A plug-in head senses walls around a small drone. It splits along its middle plane; design the left half.

Datum: the cover's surface under the head, and the plug's centre; x runs aft.

- Cover: a hole of 11.8 × 5.0 mm, with a key slot in front. Spring barbs in it catch 7.6 mm down. The head must pull out with about 15 N.
- Plug: a pin header, four pins at 2 mm pitch, its body's underside 7.4 mm down.
- Board: 23.2 × 16.4 × 0.8 mm, underside 11.7 mm up, centred at x 0.2. An emitter looks out to the left at x 1, 13.3 mm up, and another looks aft on the middle plane, at the same height.
- Dome: 5.3 mm, at x -3.5, with a flange 6.6 × 1 mm, 17.2 mm up.
- Boot: a soft cup under the dome, 10 mm wide, from x -8.2 to 0.5. Board and ceiling squeeze it by 0.2 mm.
- A face plate closes the front.

The drone's box allows 33 mm above the cover. Four thin wires run from board to plug. Yearly need: 100,000.

Splitting the head on its middle plane lets board, dome and plug lie in one half before the other closes over them. This half is an ABS moulding with 1.2 mm walls, drawn sideways, so the emitter's port of 3.2 × 1.8 mm comes straight from the tool.

The board sits well above the cover, so a raked, hollow stalk joins the body to a flat foot and carries the wires. Below the foot, half of a spigot, 11.6 mm long and 4.8 mm thick when both halves meet, enters the cover. A rib on its front end fits the key slot, and the head can't go in backward.

A shallow groove in the spigot, ramped both ways, takes the barb, so a firm pull frees it. The force is to be tested.

Ribs hold the board's edge from below and above. The dome's flange lies in a recess of the ceiling, so it can't come out at the top. The recess is open below, where the boot keeps the flange from dropping. Two bosses, one high at the rear and one in the stalk, have pilots for 1.4 mm screws from the other half.

Plastic much thicker than the 1.2 mm walls would sink on the outside, and two places are shaped to avoid that. The rear boss is 4 mm thick. Its screw needs a pilot of only 3.3 mm, but that would leave 5.2 mm solid behind it, so the pilot runs 8.5 mm deep, up to the wall, and tapers to free its long core pin. The foot is 1.8 mm thick, as a solid 3 mm would sink, and the stalk and its hollow reach down into it.

The other half's designer is asked for the same 1.8 mm foot and the same stalk. With a 3 mm foot there, a step of 1.2 mm would show at the seam.

The model is in CadQuery:

```python
"""Left head shell. The cover's surface is at z = 52 and the plug's centre at x = -13.5; left is -y."""

from math import atan2, cos, radians, tan
import cadquery as cq

WALL = 1.2
DRAFT = 1.0
RIB_DRAFT = 0.6
PILOT = {1.4: 1.1, 1.7: 1.35, 2: 1.6}  # thread-forming screw: its pilot hole
BOSS = {1.4: 3.2, 1.7: 3.8}  # its boss
FACE_T = 1
HEAD_X, HEAD_HALF, HEAD_ROUND, HEAD_Z = (-27.2, -21.3), 9.7, 2.6, (59.7, 70.4, 71.2)
HEAD_SIDE = [(-27.2, 58), (-3.8, 58), (0.2, 63, 2), (0.2, 67.8, 2), (-2.6, 72.5), (-27.2, 72.5)]
WING = [(-20.3, 9), (-19.6, 11.7, 1), (-16.5, 12.4, 3), (-8, 12.1), (-0.2, 13.3, 0.5), (1.6, 7, 1), (1.8, 0)]
WING_Z, PORT_AT, PORT_SIZE = (62.5, 67.9), (-12.5, 65.3), (3.2, 1.8)
STALK, STALK_HALF = [(-20.2, 53), (-8.9, 53), (-2.6, 60.8), (-14.3, 60.8)], 3.5
STALK_PAD = [(-16.1, 53.4, 0.5), (-10.6, 53.4, 0.5), (-6.6, 58.8, 0.5), (-12.1, 58.8, 0.5)]
HEAD_FOOT, HEAD_FOOT_Z = [(-22.9, 0), (-22.7, 7, 1.8), (-4.3, 7, 1.8), (-4.1, 0)], (52, 53.8)  # thin enough not to sink
DOME_X = -17
DOME_D = 5.3
DOME_TOP = 76.6
DOME_SEAT = HEAD_Z[1] - WALL
DOME_FLANGE = (6.6, 1)
BOOT = (-21.7, -13, -5, 5)
PLUG_X, SPIGOT, SPIGOT_Z, CATCH_Z = -13.5, (11.6, 4.8), 42.9, 44.4
SPIGOT_KEY = (1.3, 2)  # a rib on its front end, so that the head goes in one way only
HEADER_Z = 44.6
HEADER_PITCH = 2
HEAD_SCREWS = [(-6.8, 68.3, 2.9, 6), (-10, 57.3, 1.2, 4)]  # x, z, head's seat y, length
HEAD_BOARD_AT = (-13.3, 63.7)
HEAD_BOARD = (23.2, 16.4, 0.8)
SIDE, FRONT = "XZ", "YZ"  # SIDE is extruded toward -y, FRONT toward +x


def both(half):
    """A half outline in y >= 0, closed by its mirror image."""
    return half + [(c[0], -c[1], *c[2:]) for c in half[::-1] if c[1]]


def across(half):
    """A half section in a >= 0, closed by its mirror image."""
    return half + [(-c[0], *c[1:]) for c in half[::-1] if c[0]]


def span(a0, a1, b0, b1, r=0):
    return [(a0, b0, r), (a1, b0, r), (a1, b1, r), (a0, b1, r)]


def oblong(a, b, long, wide, r=0):
    return span(a - long / 2, a + long / 2, b - wide / 2, b + wide / 2, r)


def outline(corners, inset=0.0, on="XY", at=0.0):
    """The closed wire through rounded corners, moved in by inset."""
    spots = [cq.Vector(*c[:2]) for c in corners]
    sense = 1 if sum(p.cross(q).z for p, q in zip(spots, spots[1:] + spots[:1])) > 0 else -1
    turns = []
    for k, spot in enumerate(spots):
        a, b = (spot - spots[k - 1]).normalized(), (spots[(k + 1) % len(spots)] - spot).normalized()
        tip = spot + cq.Vector(-a.y - b.y, a.x + b.x) * (sense * inset / (1 + a.dot(b)))
        turn = atan2(a.cross(b).z, a.dot(b)) * sense
        r = max(corners[k][2] - (inset if turn > 0 else -inset), 0.2) if any(corners[k][2:]) else 0
        run = r * tan(abs(turn) / 2)
        turns.append((tip - a * run, tip + (b - a).normalized() * (r / cos(turn / 2) - r) if r else None, tip + b * run))
    path = cq.Workplane(on).workplane(offset=at).moveTo(turns[0][0].x, turns[0][0].y)
    for (_, middle, end), following in zip(turns, turns[1:] + turns[:1]):
        if middle is not None:
            path = path.threePointArc(middle, end)
        if (following[0] - end).Length > 1e-6:
            path = path.lineTo(following[0].x, following[0].y)
    return path.close()


def prism(corners, start, end, inset=0.0, on="XY"):
    return outline(corners, inset, on, start).extrude(end - start)


def drafted(corners, start, end, inset=0.0, draft=DRAFT, on="XY"):
    """An extrusion that has its size at start and narrows toward end."""
    lean = abs(end - start) * tan(radians(draft))
    wires = [outline(corners, inset, on, start).val(), outline(corners, inset + lean, on, end).val()]
    return cq.Workplane(obj=cq.Solid.makeLoft(wires, True))


def rib(corners, root, tip, on="XY"):
    """A rib that has its size at the tip."""
    return drafted(corners, tip, root, draft=-RIB_DRAFT, on=on)


def peg(a, b, root, tip, d, draft=RIB_DRAFT, on="XY"):
    """A boss, or the core pin of a hole, that has its size at the tip."""
    plane = cq.Plane.named(on)
    base, way = plane.toWorldCoords((a, b, root)), plane.zDir * (1 if tip > root else -1)
    high = abs(tip - root)
    if draft:
        return cq.Workplane(obj=cq.Solid.makeCone(d / 2 + high * tan(radians(draft)), d / 2, high, base, way))
    return cq.Workplane(obj=cq.Solid.makeCylinder(d / 2, high, base, way))


def bore(a, b, start, end, d, on="XY"):
    return peg(a, b, start, end, d, 0, on)


def lead_in(a, b, mouth, way, d, size=0.3, on="XY"):
    """The chamfer at the mouth of a hole that runs that way."""
    return peg(a, b, mouth - way * 0.01, mouth + way * (size + 0.1), d - 0.2, 45, on)


def pilot(a, b, mouth, floor, screw, on="XY"):
    return [bore(a, b, mouth, floor, PILOT[screw], on), lead_in(a, b, mouth, 1 if floor > mouth else -1, PILOT[screw], 0.25, on)]


def cored_pilot(a, b, mouth, wall, screw, on="XY"):
    """A tapered pilot that runs up to the wall, so that no sink shows over its boss."""
    return [peg(a, b, wall, mouth, PILOT[screw] + 0.05, -RIB_DRAFT, on), lead_in(a, b, mouth, 1 if wall > mouth else -1, PILOT[screw], 0.25, on)]


def one(shape):
    """The largest solid of what a boolean gives."""
    return cq.Workplane(obj=max(shape.solids().vals(), key=lambda s: s.Volume()))


def joined(bodies):
    return cq.Workplane().newObject([b.val() for b in bodies]).combine()


def head_section(top):
    return across([(0, HEAD_Z[0]), (HEAD_HALF, HEAD_Z[0] + 0.2, HEAD_ROUND), (HEAD_HALF, top - 0.2, HEAD_ROUND), (0, top)])


def head_bodies(depth=0.0):
    """The left half's body, side band and stalk, or the rooms that far inside them."""
    ends = drafted([(x + depth * (x == HEAD_X[0]) * 0.8, *rest) for x, *rest in HEAD_SIDE], 0, 15, depth, on=SIDE)
    step = BOOT[1] - 0.8 if depth else HEAD_X[1]  # inside, the snout's low ceiling runs on over the boot
    snout = prism(head_section(HEAD_Z[1]), HEAD_X[0] - 1, step + 2, depth, FRONT).intersect(ends)
    trunk = (
        prism(head_section(HEAD_Z[2]), step + depth, 5, depth, FRONT)
        .intersect(ends)
        .intersect(drafted(span(step, 6, 50, 80), 0, 15, depth, on=SIDE))
    )
    band = prism(both([(WING[0][0] - 0.2, 0)] + WING), 50, 80, depth).intersect(drafted(span(-30, 10, *WING_Z), 0, 15, depth, on=SIDE))
    rake = (STALK[3][0] - STALK[0][0]) / (STALK[3][1] - STALK[0][1])
    stalk = drafted([(x + rake * way * depth, z + way * depth) for (x, z), way in zip(STALK, (-1, -1, 2, 2))], 0, STALK_HALF - depth, depth, on=SIDE)
    if not depth:
        stalk = stalk.faces("<Y").edges().fillet(0.6)
    return [one(b) for b in (snout, trunk, band, stalk)]


def head_notches():
    """Openings on the seam: for the face, the dome, the rear emitter, the leads and the pin header."""
    face = head_section(HEAD_Z[1])
    window = drafted(span(HEAD_X[0] - 3, HEAD_X[0] + FACE_T + 0.33, 50, 80), -1, 12, draft=RIB_DRAFT, on=SIDE)
    return [
        one(prism(face, HEAD_X[0] - 1, HEAD_X[0] + 2, 1.05, FRONT).intersect(window)),
        prism(face, HEAD_X[0], HEAD_X[0] + 4, 2, FRONT),
        bore(DOME_X, 0, DOME_SEAT, DOME_TOP, DOME_D + 0.1),
        bore(DOME_X, 0, DOME_SEAT - 0.5, DOME_SEAT + DOME_FLANGE[1], DOME_FLANGE[0] + 0.2),
        prism(span(-2, 4, PORT_AT[1] - 0.9, PORT_AT[1] + 0.9), -1, 1.6, on=SIDE),
        prism(span(PLUG_X - 3.5, PLUG_X + 3.5, HEADER_Z, HEAD_FOOT_Z[1] + 0.3), -1, 1.1, on=SIDE),
        prism(span(PLUG_X - 2 * HEADER_PITCH - 0.1, PLUG_X + 2 * HEADER_PITCH + 0.1, HEADER_Z, HEADER_Z + 2.05), -1, 1.1, on=SIDE),
        prism(span(PLUG_X - 3.6, PLUG_X + 3.6, SPIGOT_Z - 1, HEADER_Z), -1, 0.5, on=SIDE),
    ]


under, top = HEAD_BOARD_AT[1], HEAD_BOARD_AT[1] + HEAD_BOARD[2]
shell = joined(head_bodies())
shell = shell.union(peg(DOME_X, 0, HEAD_Z[2] - 0.5, HEAD_Z[2] + 0.4, DOME_D + 1.4, 20))  # collar of the dome
shell = shell.union(prism(STALK_PAD, STALK_HALF - 0.5, STALK_HALF + 0.4, on=SIDE))
for step in (0.27, 0.46, 0.65):  # ridges across the stalk's front
    shell = shell.union(bore(*(a + (b - a) * step for a, b in zip(STALK[0], STALK[3])), 0, STALK_HALF - 0.9, 0.9, SIDE))
foot = prism(both(HEAD_FOOT), *HEAD_FOOT_Z).faces(">Z").edges().chamfer(0.7)
shell = shell.union(foot.intersect(drafted(span(-30, 0, *HEAD_FOOT_Z), 0, 8, on=SIDE)))
shell = shell.cut(prism(span(-14.8, -10.8, HEAD_FOOT_Z[1] - 0.6, HEAD_FOOT_Z[1] + 0.1), 5.2, 8, on=SIDE))
spigot = across([(SPIGOT[0] / 2 - 0.5, SPIGOT_Z), (SPIGOT[0] / 2, SPIGOT_Z + 0.5), (SPIGOT[0] / 2, HEAD_FOOT_Z[0] + 0.5)])
shell = shell.union(prism([(PLUG_X + a, z) for a, z in spigot], 0, SPIGOT[1] / 2, on=SIDE))
end, half = PLUG_X - SPIGOT[0] / 2, SPIGOT[1] / 2
key = [
    (end + 0.6, SPIGOT_Z),
    (end + 0.6, HEAD_FOOT_Z[0] + 0.5),
    (end - SPIGOT_KEY[0], HEAD_FOOT_Z[0] + 0.5),
    (end - SPIGOT_KEY[0], SPIGOT_Z + 0.5),
    (end - SPIGOT_KEY[0] + 0.5, SPIGOT_Z),
]
shell = shell.union(prism(key, 0, SPIGOT_KEY[1] / 2, on=SIDE))
groove = [(-half - 0.1, CATCH_Z - 0.5), (0.42 - half, CATCH_Z - 0.1), (0.42 - half, CATCH_Z + 0.15), (-half - 0.1, CATCH_Z + 0.7)]
shell = shell.cut(prism(groove, PLUG_X - 2.2, PLUG_X + 2.2, on=FRONT))  # groove for the cover's barb
bevel = [(-half - 0.1, SPIGOT_Z + 0.7), (0.5 - half, SPIGOT_Z - 0.1), (-half - 0.1, SPIGOT_Z - 0.1)]
shell = shell.cut(prism(bevel, PLUG_X - 7, PLUG_X + 7, on=FRONT))
port = prism(oblong(*PORT_AT, *PORT_SIZE, 0.5), 8, 15, on=SIDE)
right = prism(span(-40, 20, 40, 80), 0, -10, on=SIDE)
for tool in [*head_bodies(WALL), *head_notches(), port, right]:
    shell = shell.cut(tool)

# ribs under and over the board's edge, and the screws' bosses
inside = one(joined(head_bodies(WALL / 2)))
ribs = [(-23.2, 59, under, 4), (-4.6, 59, under, 4), (-21, top + 0.05, 72, 6.6)]
for x, low, high, tip in ribs:
    shell = shell.union(one(rib(span(x - 0.5, x + 0.5, low, high), 15, tip, SIDE).intersect(inside)))
for x, z, *_ in HEAD_SCREWS:
    shell = shell.union(one(peg(x, z, 15, 0, BOSS[1.4] + 0.6, on=SIDE).intersect(inside)))
for x, z, seat, length in HEAD_SCREWS:
    # the rear boss is long, the stalk's is short
    hole = cored_pilot(x, z, 0, HEAD_HALF - WALL, 1.4, SIDE) if z > HEAD_Z[0] else pilot(x, z, 0, length - seat + 0.2, 1.4, SIDE)
    for tool in hole:
        shell = shell.cut(tool)

result = shell
```
